A breaker of about 95 kg is drawn 470 mm out of its cell on two rails, then hoisted. This is the left one.

- Datums: depth from the door's face, height from the wheels' axis, width inward from the cell's left plate.
- Two wheels, 52 mm in diameter, stand on that plate at depths 85 and 205. They occupy widths 1 to 12.
- The breaker's track is a flat plate against the rail's inner side, at width 21.5. Its screws: M6 at depth 82, height 0; M6 at 490, -14.5; M8 at 705, 0. The M8 tip projects outward.
- Rear wall at depth 720: slot 8 wide, centred at width 19.5, from 18 below to 18.4 above the axis. It must carry the rail's rear end when home.
- Fully out, half the breaker's weight acts 220 mm in front of the door's face.
- Moved by hand; the rail stays behind depth 30 with the door shut.
- 240 a year, indoors.

The rail must hang on two wheels only 120 mm apart with the breaker fully outside the cell. A channel round the wheels does this: its upper flange rests on the front wheel, and its lower flange is held down by the rear one. Inside it is 53.5 mm high, 1.5 mm more than the wheel.

S235 sheet, 4 mm, is laser-cut, folded and zinc-plated. Half the breaker, 466 N, acts 305 mm from the front wheel: 142 N m, about 23 MPa in the channel.

When home, the load lies behind both wheels. The web therefore runs on as a tongue, 38 mm long and 36 high, which rests in the wall's slot. Both its edges taper by 10 mm over 32, so it finds the slot.

The web is tapped for the track. The M8 screw at depth 705 meets the rear wheel after 470 mm and ends the travel. At the front, a tab 24 mm wide is folded inward as a grip.

CAD program (build123d, mm):

```python
"""Left feeder rail. x = 0 is the web's inner face, at width 21.5, and x runs inward; y is the depth and z the height."""

from contextlib import nullcontext
from types import SimpleNamespace
from build123d import *
from build123d.topology import SkipClean

NARROW = 559
M6 = 6
M8 = 8
CELL_WALL_Y = 720
FEEDER = SimpleNamespace(name="Feeder", width=NARROW, face=258, pitch=120, bar=10, blade=8, finger=5, chute_top=238, pack_h=70, side=207, channel=100, channel_t=4,
                         mask=(252, 454, 1, 15), trip=(-52, -90), close=(21, -70), flags=[(-46, 23), (-46, -42)], flag_arms=(23, -20), flag_y=(79.5, 78),
                         plate_holes=(4.5, 7.5), clip_holes=(16.5, 17.5), cover_holes=(9.5, 12.5), barrier_holes={"Left": (19.5,), "Right": (14.5, 16.5)},
                         plate_z=(-232, -56), barrier_t=3, barrier_top={"Left": 253, "Right": 253}, cover=(250, -52, 90),
                         rack_x=-31, rack_z=-132, fork_x=207.5, tail_x=197, base_x=196, base_bolts=(183, (-70, 45)), rail_travel=470)  # 1600 A, charged by hand
WHEEL_D = 52
RAIL_PLAY = 1
FEEDER_RAIL_H = 60.5
FEEDER_WHEELS = (85, 205)
RAIL_TONGUE_H, RAIL_TONGUE_L, RAIL_TONGUE_LEAD = 36, 38, (32, 10)  # lead: along, up
TRACK_BOLTS = [(82, 0), (490, -14.5), (FEEDER_WHEELS[1] + (WHEEL_D + M8) / 2 + FEEDER.rail_travel, 0)]  # the last stops the rail at a wheel
CUT = Mode.SUBTRACT
WAYS = {"x": (1, 0, 0), "y": (0, 1, 0), "z": (0, 0, 1)}


def across(axis, at):
    return {"x": Plane.YZ.offset(at), "y": Plane.XZ.offset(-at), "z": Plane.XY.offset(at)}[axis]


def push(sketch, axis, amount, mode):
    with SkipClean() if mode == CUT and len(sketch.faces()) > 8 else nullcontext():  # a field of slots leaves no faces to merge
        extrude(sketch, amount, dir=WAYS[axis], mode=mode)


def prism(axis, a, b, corners, mode=Mode.ADD):
    """An extruded outline; a third number rounds that corner."""
    points = [c[:2] for c in corners]
    if sum(p[0] * q[1] - p[1] * q[0] for p, q in zip(points, points[1:] + points[:1])) < 0:
        points.reverse()
    with BuildSketch(across(axis, a)) as outline:
        Polygon(*points, align=None)
        for u, v, radius in (c for c in corners if len(c) == 3):
            fillet(outline.vertices().sort_by_distance((u, v, 0))[0], radius)
    push(outline.sketch, axis, b - a, mode)


def rounds(axis, a, b, d, spots=((0, 0),), mode=Mode.ADD):
    with BuildSketch(across(axis, a)) as outline:
        with Locations(*spots):
            Circle(d / 2)
    push(outline.sketch, axis, b - a, mode)


def holes(axis, a, b, d, spots=((0, 0),)):
    rounds(axis, a, b, d, spots, CUT)


def bend_radius(t):
    return t if t < 6 else 1.25 * t if t < 12 else 1.6 * t


def folded(axis, a, b, t, path, radius=None):
    """Sheet of thickness t, bent along the middle line path."""
    points, left, right = [Vector(*p) for p in path], [], []
    ways = [(q - p).normalized() for p, q in zip(points, points[1:])]
    for point, before, after in zip(points, ways[:1] + ways, ways + ways[-1:]):
        shift = Vector(-(before + after).Y, (before + after).X) * (t / 2 / (1 + before.dot(after)))
        turn, inner = before.cross(after).Z, radius or bend_radius(t)
        radii = ((), ()) if abs(turn) < 1e-6 else ((inner,), (inner + t,)) if turn > 0 else ((inner + t,), (inner,))
        left.append(((point + shift).X, (point + shift).Y, *radii[0]))
        right.append(((point - shift).X, (point - shift).Y, *radii[1]))
    prism(axis, a, b, left + right[::-1])


def make_right_feeder_rail():
    """Two wheels run inside it; pushed home, its tongue rides up into the cell wall."""
    top, foot = FEEDER_RAIL_H / 2 - 2, 2 - FEEDER_RAIL_H / 2 - RAIL_PLAY
    half, tip, (run, rise) = RAIL_TONGUE_H / 2, CELL_WALL_Y + RAIL_TONGUE_L, RAIL_TONGUE_LEAD
    with BuildPart() as channel:
        folded("y", 68, CELL_WALL_Y, 4, [(21, top), (2, top), (2, foot), (21, foot)])
        folded("y", 64, 68, 4, [(2, 20), (2, foot), (21, foot)])
        folded("y", 40, 64, 4, [(-24, 36), (2, 36), (2, foot), (21, foot)])  # the tab by which it is pulled
        prism("x", 0, 4, [(CELL_WALL_Y, -half), (tip - run, -half), (tip, rise - half, 3), (tip, half - rise, 3), (tip - run, half), (CELL_WALL_Y, half)])
        holes("x", 0, 4, M6, TRACK_BOLTS[:2])
        holes("x", 0, 4, M8, TRACK_BOLTS[2:])
    return channel.part


with BuildPart() as channel:
    add(make_right_feeder_rail())
    mirror(about=Plane.YZ, mode=Mode.REPLACE)

result = channel.part
```
